Please design the holder for two lithium cells on the inside of a robot's battery lid. The cells are 26 mm in diameter, 50 long and 55 g each. They stand upright side by side, touching, flat against the lid.

Datum is the middle of the pair on the lid's inner face. The lid is 4 mm steel with two M4 threads at 38 mm left and right. Each cell's lead leaves its lower end 10 mm off the lid. A circuit board starts 32 mm below the datum. Cells and holder go in through an opening that reaches 49 mm to each side and 36 mm above.

The base is bolted down, so expect only shocks, but the cells must not rattle or slide out endways. Foam strips 3 mm thick may be used. A fitter changes cells with a screwdriver or key. 300 a year.

The cells need holding against the lid and at both ends, by something that comes off with two screws. One cross-shaped blank of 1 mm DC01 does it, laser-cut and bent, with no tooling to pay for at 300 a year.

The strap is 30 mm wide and 26 mm high inside, so it rests on both cells. Its feet reach 44 mm each way, inside the 49 mm opening, with 4.5 mm holes at 38.

A tab 36 mm wide bends down over each end of the pair and stands 2 mm off the cells. A 3 mm foam strip there is squeezed by 1 mm and takes up the cells' length tolerance. The lower one carries their weight, about 1.1 N. The tabs stop 14 mm above the lid, so the leads at 10 mm pass beneath. The lower tab reaches 28 mm from the datum and clears the board by 4. All bends have a 2 mm inside radius.

The part in CadQuery (millimetres):

```python
"""Cell clamp. A strap over both cells, with a padded tab down each end of them.

The origin is the brief's datum; z points off the lid, and the upright cells lie along y."""

import cadquery as cq

CELL_D = 26
CELL_LONG = 50
CLAMP_SCREWS = 76
CELL_PAD = 2

METRIC = {3: (0.5, 3.4, 5.5, 2.5), 4: (0.7, 4.5, 7, 3), 5: (0.8, 5.5, 8.5, 4), 6: (1, 6.6, 10, 5), 8: (1.25, 9, 13, 6),
          10: (1.5, 11, 16, 8), 12: (1.75, 13.5, 18, 10), 16: (2, 18, 24, 14)}
CLAMP_SHEET, CLAMP_BEND, CLAMP_WIDE, CLAMP_HALF, CLAMP_TAB = 1, 2, 30, 44, (36, 12)

t, r, w, end = CLAMP_SHEET, CLAMP_BEND, CELL_D, CELL_LONG / 2 + CELL_PAD

strap = (
    cq.Workplane("XZ")
    .moveTo(0, CELL_D)
    .lineTo(w - r, CELL_D)
    .tangentArcPoint((w, CELL_D - r), relative=False)
    .lineTo(w, r + t)
    .tangentArcPoint((w + r + t, 0), relative=False)
    .lineTo(CLAMP_HALF, 0)
    .lineTo(CLAMP_HALF, t)
    .lineTo(w + t + r, t)
    .tangentArcPoint((w + t, t + r), relative=False)
    .lineTo(w + t, CELL_D - r)
    .tangentArcPoint((w - r, CELL_D + t), relative=False)
    .lineTo(0, CELL_D + t)
    .close()
    .extrude(CLAMP_WIDE / 2, both=True)
    .mirror("YZ", union=True)
)

tabs = (
    cq.Workplane("YZ")
    .moveTo(0, CELL_D)
    .lineTo(end - r, CELL_D)
    .tangentArcPoint((end, CELL_D - r), relative=False)
    .lineTo(end, CELL_D - CLAMP_TAB[1])
    .lineTo(end + t, CELL_D - CLAMP_TAB[1])
    .lineTo(end + t, CELL_D - r)
    .tangentArcPoint((end - r, CELL_D + t), relative=False)
    .lineTo(0, CELL_D + t)
    .close()
    .extrude(CLAMP_TAB[0] / 2, both=True)
    .mirror("XZ", union=True)
)

screws = (
    cq.Workplane("XY")
    .pushPoints([(k * CLAMP_SCREWS / 2, 0) for k in (1, -1)])
    .circle(METRIC[4][1] / 2)
    .extrude(2, both=True)
)

result = strap.union(tabs).cut(screws)
```
